Purpose: one conductor that receives the earth pins of two plugs and passes them to a single wire, in a 120 V, 15 A rack power strip. Datum: midway between the pins on their centre line, z = 0 on the outside of the case wall, inwards negative, in mm.

The pins are 4.75 round, at x ±19.05, and reach z -14.5. The strip stands in a plastic housing with its floor at z -19. Barriers beside each pin leave y ±3.3 free up to z -9; above that, a wall stands 3.95 from each pin's axis on its +x side. Ribs keep the strip down from z -11.3.

The wire's terminal fits a 6.3×0.8 tab with a detent hole. It slides on from behind, with its mouth at z -21.8; the tab comes out to it through a floor slot of 6.7×1.2 centred on x 7, y 2.8.

It must grip the pins for years and add next to nothing to an earth path of 0.1 ohm. We use 10,000 a year.

One piece has to be spring, conductor and tab, and the tab fixes the thickness at 0.8 mm. C260 brass does all three at a fair price. It is stamped and folded in a progressive die, then tinned to keep the contact resistance low.

Each pin gets a U of two jaws, 5.5 mm wide, which clears the wall at 3.95 mm. The legs stand 4.8 mm apart at the bottom and lean in to about 3.6 mm at the grip, so a 4.75 mm pin spreads them by just over 1 mm. I estimate 10 N on the pin, to be tested. The tips flare at 35 degrees to a mouth of about 6.5 mm, which catches a pin that comes in off centre.

A spine 5.4 mm high joins the two pairs: 4.3 mm² of brass. It lies in the plane of one leg, so the tab runs straight down from it. All bends have an inside radius of one thickness.

The model, in CadQuery:

```python
"""Duplex earth strip."""

from math import cos, radians, sin, tan
import cadquery as cq

PANEL_T = 2
TAB_W, TAB_T, TAB_L, TAB_CHAMFER, TAB_HOLE, TAB_HOLE_AT = 6.3, 0.8, 8, 1, 1.65, 4
DUPLEX = {"outlets": 2, "pitch": 38.1, "length": 70.4, "screws": [(0, 0)], "panel": PANEL_T}
BLOCK_WALL = 1.8
FLOOR_Z = -19
EARTH_JAWS = {"t": TAB_T, "gap": 3.5, "root": (2.4, 2.4), "width": 5.5, "tab": 7}  # 10 N on the pin
GRIP_Z, LEAN_Z, SPINE_Z, SPINE_END, FLARE, FLARE_ANGLE = -3.5, -10.6, (-16.8, -11.4), 1.2, 2.5, 35
TAB_TIP = FLOOR_Z - BLOCK_WALL - 1 - TAB_L


def outlet_xs(block):
    return [(i - (block["outlets"] - 1) / 2) * block["pitch"] for i in range(block["outlets"])]


def jaw_line(jaws):
    """The middle line (y, z) of a pair of jaws, from the outer one's tip down, across and up to the inner one's."""
    inner, outer, grip, low = (v + jaws["t"] / 2 for v in (*jaws["root"], jaws["gap"] / 2, FLOOR_Z))
    tip_y, tip_z = grip + FLARE * sin(radians(FLARE_ANGLE)), GRIP_Z + FLARE * cos(radians(FLARE_ANGLE))
    return [(tip_y, tip_z), (grip, GRIP_Z), (outer, LEAN_Z), (outer, low), (-inner, low), (-grip, GRIP_Z), (-tip_y, tip_z)]


def bent_profile(line, radius, t):
    """The closed outline, on YZ, of a strip t thick whose middle line is bent at the given radius."""
    points = [cq.Vector(*p) for p in line]
    dirs = [(b - a).normalized() for a, b in zip(points, points[1:])]

    # the ends of the straight lengths, each with its direction
    ends = [(points[0], dirs[0])]
    for p, d, e in zip(points[1:-1], dirs, dirs[1:]):
        trim = radius * tan(d.getAngle(e) / 2)
        ends += [(p - d * trim, d), (p + e * trim, e)]
    ends.append((points[-1], dirs[-1]))

    left, right = (
        [(p.x - d.y * s, p.y + d.x * s) for p, d in ends] for s in (t / 2, -t / 2)
    )
    profile = cq.Workplane("YZ").moveTo(*right[0])
    for side in (left, right[::-1]):
        profile = profile.lineTo(*side[0])
        for start, end in zip(side[1:-1:2], side[2:-1:2]):
            profile = profile.lineTo(*start).tangentArcPoint(end, relative=False)
        profile = profile.lineTo(*side[-1])
    return profile.close()


block = DUPLEX
jaws = EARTH_JAWS

xs, t = outlet_xs(block), jaws["t"]
root = jaws["root"][1]

jaw = bent_profile(jaw_line(jaws), 1.5 * t, t).extrude(jaws["width"] / 2, both=True)

# spine and tab
spine = cq.Workplane(origin=(0, root, SPINE_Z[0])).box(
    xs[-1] - xs[0] + jaws["width"] + 2 * SPINE_END, t, SPINE_Z[1] - SPINE_Z[0], centered=(True, False, False)
)
tab = (
    cq.Workplane(origin=(jaws["tab"], root, TAB_TIP))
    .box(TAB_W, t, SPINE_Z[1] - TAB_TIP, centered=(True, False, False))
    .edges("|Y and <Z")
    .chamfer(TAB_CHAMFER)
    .faces(">Y")
    .workplane(origin=(jaws["tab"], 0, TAB_TIP + TAB_HOLE_AT))
    .hole(TAB_HOLE)  # for the terminal's detent
)

strip = spine.union(tab)
for x in xs:
    strip = strip.union(jaw.translate((x, 0, 0)))

result = strip
```
